Two side plates hang below a robot's arm and hold the pivot of its tilting tool. This is that plate; both sides use the same one.

Sizes are from the pivot's axis, (back, up) in mm, tool facing forward:
- Pivot pin: 7.97 diameter, at up to 500 N a side.
- Arm base: underside at 167.3 up, with M4 screws from above at 12.5 and 38 back.
- A cross-piece between the plates takes M4 screws at (-2.65, 41) and (-2.65, 55).
- When the tool has turned down, a urethane buffer under each plate stops it, 24 back. The buffer has an M4 x 14 stud with a lock nut, and its seat is 13 below the axis.
- The tool plate sweeps round the axis at a distance of 19, in front and below.
- A rest at the tool plate's foot, 66 wide, turns with it. It passes below the plates at a distance of 44 from the axis, and ends up behind them, reaching 16 above the axis.
- A cylinder fills the 53 mm between the plates.
- Sideways acceleration puts 56 N on each at the pivot.
- 600 a year.

Both pivot bores must line up, so the bore is reamed in the same setting that mills the outline. That sets its height under the base. Fore and aft, the screws' holes let each plate shift 0.25 mm either way, so the screws are tightened with the pivot pin through both bores. 6061 plate keeps weight off the end of the arm.

The thickness is 7.94 mm. Threads for M4 can then be cut into the edges with 2 mm left on each side: two in the top for the base, and one below for the buffer, all 13 mm deep. Sideways, 56 N at 167 mm is 9.4 Nm. Over the 54 mm width that makes 17 MPa, even without help from the cross-piece.

Front and lower edges lie 9 mm from the pivot. This leaves 5 mm round the 8 mm bore and 10 mm to the sweeping tool plate, which is room for the buffer's lock nut. The corner between them is rounded about the pivot. Two 4.5 mm holes take the cross-piece's screws. The rear edge steps in from 45 to 37 mm for the tool's rest: the lower rear corner is 38 mm from the axis, which leaves 6 mm.

The part in CadQuery (millimetres):

```python
"""Wrist cheek."""

import cadquery as cq

PLATE_8 = 7.94
PLATE_13 = 12.7
PITCH = {3: 0.5, 4: 0.7, 5: 0.8, 6: 1, 8: 1.25, 10: 1.5, 12: 1.75, 16: 2}
TAP_DRILL = {3: 2.5, 4: 3.3, 5: 4.2, 6: 5, 8: 6.8, 10: 8.5, 12: 10.2, 16: 14}
CLEARANCE = {3: 3.4, 4: 4.5, 5: 5.5, 6: 6.6, 8: 9, 10: 11, 16: 18}
SECOND_Z = 355
PIVOT_Z = 175
PIVOT_D = 8
WRIST_TOP, WRIST_W = SECOND_Z - PLATE_13 - PIVOT_Z, 53
CHEEK_X = (WRIST_W + PLATE_8) / 2
WRIST_CHEEK_OUTLINE = [(-9, WRIST_TOP), (-9, -9, 8.9), (37, -9), (37, 30, 10), (45, 49, 10), (45, WRIST_TOP)]
WRIST_CHEEK_SCREWS = [(x, y) for x in (-CHEEK_X, CHEEK_X) for y in (12.5, 38)]  # from above, through the base
BRIDGE_SCREWS = [(-9 + PLATE_13 / 2, z) for z in (41, 55)]
FLIP_STOPS = [(x, 24) for x in (-CHEEK_X, CHEEK_X)]
FLAP_BACK = -9


def tap_blind(d, depth):
    """A blind tapped hole as a solid, down from the origin."""
    core = TAP_DRILL[d]
    floor = depth + 2.5 * PITCH[d]
    return (
        cq.Workplane("XZ")
        .polyline([
            (0, 0), (d / 2, 0), (d / 2, -depth), (core / 2, -depth),
            (core / 2, -floor), (0, -floor - 0.3 * core),
        ])
        .close()
        .revolve(360, (0, 0), (0, 1))
    )


def make_wrist_cheek():
    cheek = (
        cq.Workplane("YZ")
        .polyline([p[:2] for p in WRIST_CHEEK_OUTLINE])
        .close()
        .extrude(PLATE_8 / 2, both=True)
    )
    # a third number rounds that corner
    for y, z, r in (p for p in WRIST_CHEEK_OUTLINE if len(p) > 2):
        cheek = cheek.edges(cq.selectors.NearestToPointSelector((0, y, z))).fillet(r)

    cheek = (
        cheek.copyWorkplane(cq.Workplane("YZ", origin=(PLATE_8 / 2, 0, 0)))
        .pushPoints([(0, 0)])
        .hole(PIVOT_D)
        .pushPoints(BRIDGE_SCREWS)
        .hole(CLEARANCE[4])
    )

    tapped = tap_blind(4, 13)
    for _, y in WRIST_CHEEK_SCREWS[:2]:
        cheek = cheek.cut(tapped.translate((0, y, WRIST_TOP)))
    from_below = tapped.rotate((0, 0, 0), (1, 0, 0), 180)
    return cheek.cut(from_below.translate((0, FLIP_STOPS[0][1], FLAP_BACK)))


result = make_wrist_cheek()
```
